We need the wall that closes the top of a steel switch box and takes its conduit. Measure depth from the outside of the back, height from the top face, and sideways from the centre line.

The box is folded from 1.5 mm steel: 212 wide inside, the handle side ending at depth 116.5 and the hinge side at 115.5, and a 3 mm inside radius where they meet the back. The shut door's inner face lies at depth 116.5. The wall goes inside it and must stiffen its open edges. Solid rivets, already planned, leave heads 8.75 across and 3 high inside the box: one on each side at depth 12.5, and one on the back 72.5 toward the hinge side, all 15 down.

A 1 1/4 inch conduit, needing a 44 mm hole, enters at depth 35, 48 toward the handle side. It will be pulled about by hand. Indoor use, painted box, 3,000 a year.

The wall has to join three sheets and stand up to a tugged conduit, so I make it a shallow tray: 1.5 mm DC01, laser-cut and bent, with flanges on both sides and the back. It is spot-welded through these and painted with the box.

The flanges are 15 mm deep, enough for the brake and for a weld gun. Across the side flanges it measures 212, the inside of the box. They start at depth 4.5, past the body's corner radius, and the back flange stops short of them, so no two bends meet in a corner. The wall ends at depth 116: half a millimetre inside the handle side's edge, half a millimetre proud of the hinge side's, and half a millimetre behind the shut door.

The three rivet heads fall on the flange edges. A half-round notch of 5 mm radius at each clears the 4.4 mm head radius. The 44 mm conduit hole is cut in the same laser pass.

CAD program (build123d, mm):

```python
"""Top end. End wall, spot-welded into the body by three flanges.
The second number of each rivet is its height above a level 477 below the top face; the cuts don't use it."""

from build123d import *

SHEET = 1.5
WIDTH = 215
DEPTH = 116.5
CORNER_R = 3
END_FLANGE = 15
SIDE = WIDTH / 2
CONDUIT, CONDUIT_D = (35, 48), 44  # for 1 1/4 inch conduit
KNOCKOUT = (50, 0)  # for the box's bottom end, drawn when top is False; not used here
RIVET_D, HOOK_RIVETS = 5, [(12.5, 462), (12.5, 425.5)]
STAB_RIVETS = [(-72.5, 462), (-72.5, 448)]
SUB = Mode.SUBTRACT


def strip(points, thickness, inside_r):
    """Section of bent sheet whose middle line runs through the points."""
    with BuildSketch() as section:
        with BuildLine():
            FilletPolyline(*points, radius=inside_r + thickness / 2)
        trace(line_width=thickness)
    return section.sketch


top = True

half, mid = SIDE - SHEET, SHEET / 2
with BuildPart() as end:
    with BuildSketch(Plane.YZ.offset(SHEET + CORNER_R)):
        add(strip([(mid - half, -END_FLANGE), (mid - half, -mid), (half - mid, -mid), (half - mid, -END_FLANGE)], SHEET, SHEET))
    extrude(amount=DEPTH - 0.5 - SHEET - CORNER_R)
    with BuildSketch(Plane.XZ):
        add(strip([(SHEET + mid, -END_FLANGE), (SHEET + mid, -mid), (10, -mid)], SHEET, SHEET))
    extrude(amount=half - CORNER_R, both=True)
    if top:
        with Locations(CONDUIT):
            Hole(CONDUIT_D / 2, SHEET)
        with BuildSketch(Plane.XZ), Locations((HOOK_RIVETS[0][0], -END_FLANGE)):
            Circle(RIVET_D)
        extrude(amount=SIDE, both=True, mode=SUB)
        with BuildSketch(Plane.YZ), Locations((STAB_RIVETS[0][0], -END_FLANGE)):
            Circle(RIVET_D)
        extrude(amount=2 * SHEET, mode=SUB)
    else:
        with BuildSketch(), Locations(KNOCKOUT):
            Circle(CONDUIT_D / 2)
            Circle(CONDUIT_D / 2 - SHEET, mode=SUB)
            Rectangle(2, CONDUIT_D + 1, mode=SUB)
        extrude(amount=-SHEET, mode=SUB)

result = end.part
```
